This shaft carries one propeller of a toy-sized quadcopter; 120,000 are needed a year. All heights are from the underside of the gear.
- Gear: nylon, hub 4.2 mm long, bore 2.02 mm. It is pushed on from above before the shaft enters its bearings, and must not slip or creep down.
- Bearings: two bronze bushes, bore 2.0 mm, at 4.7 to 7.7 mm and 22 to 25 mm. The shaft enters them from below.
- A loose steel ring, bore 2.05 mm, lies from 25 to 26.7 mm.
- Above it a plastic propeller adaptor, bore 1.72 mm and 6 mm deep, is pressed on and stops on the shaft's end.
- Below the gear 3 mm is free.
- Torque is 8.6 mN m at most, upward pull 0.6 N, speed 5,600 rpm.

The order of assembly sets the diameters. What goes through the bushes must be under 2 mm, so the upper knurl is 1.8 mm and the journal 1.97 mm. The lower knurl stays outside them and can be larger, at 2.1 mm. It ends at 3.7 mm, inside the gear's hub, and the journal's 1.97 mm goes on from there. In flight the rotor rises 0.5 mm until the hub runs against the lower bush; the hard end of a knurl as long as the hub, 4.2 mm, would then touch the bronze too, but this one stays 0.5 mm clear. Both knurls are 0.08 mm larger than their plastic bores.

The upward pull would work the gear down the shaft, so a head 2.9 mm across and 0.9 mm thick stops it. That makes heading from wire the natural process, and it wastes little steel. The shaft is 420 stainless, hardened after knurling, and the journal is then ground to run in bronze.

The shaft ends 32.7 mm above the gear's underside, 6 mm into the adaptor; this length sets the rotor's end play. Torque is no issue: 8.6 N mm on a 1.8 mm round gives 16 x 8.6 / (π x 1.8³) = 7.5 MPa. Both ends are chamfered 0.2 mm.

The part in FreeCAD (millimetres):

```python
"""Rotor shaft. Hardened, and knurled for the gear and the adaptor. The gear stops on the head, at z = 0; the upper knurl passes through the bushes."""

import FreeCAD as App
import Part
from FreeCAD import Vector

TOWER_Z = (-2.8, 17.1)
SHAFT_D = 2
BUSH_PROUD = 0.2
JOURNAL_PLAY = 0.03
END_PLAY = 0.5
COLLAR_L = 1.7
COLLAR_Z = TOWER_Z[1] + BUSH_PROUD
ADAPTOR_Z = COLLAR_Z + COLLAR_L
GEAR_HUB_TOP = TOWER_Z[0] - BUSH_PROUD - END_PLAY
GEAR_Z = -7.7
GEAR_KNURL_D, TOP_KNURL_D, TOP_KNURL_L, SHAFT_CHAMFER = 2.1, 1.8, 6, 0.2
SHAFT_HEAD_D, SHAFT_HEAD_L = 2.9, 0.9
KNURL_GAP = 0.5  # the lower knurl ends this far inside the gear's hub, to stay clear of the bush
GEAR_KNURL_L = GEAR_HUB_TOP - GEAR_Z - KNURL_GAP
SHOULDER = ADAPTOR_Z - GEAR_Z
SHAFT_L = SHOULDER + TOP_KNURL_L

# The knurls are drawn as plain rounds
head = Part.makeCylinder(SHAFT_HEAD_D / 2, SHAFT_HEAD_L, Vector(0, 0, -SHAFT_HEAD_L))
shaft = head.multiFuse([
    Part.makeCylinder(GEAR_KNURL_D / 2, GEAR_KNURL_L),
    Part.makeCylinder((SHAFT_D - JOURNAL_PLAY) / 2, SHOULDER),
    Part.makeCylinder(TOP_KNURL_D / 2, SHAFT_L),
]).removeSplitter()
rims = [e for e in shaft.Edges
        if abs(e.CenterOfMass.z + SHAFT_HEAD_L) < 1e-4 or abs(e.CenterOfMass.z - SHAFT_L) < 1e-4]
shaft = shaft.makeChamfer(SHAFT_CHAMFER, rims)

result = shaft
Part.show(result)
```
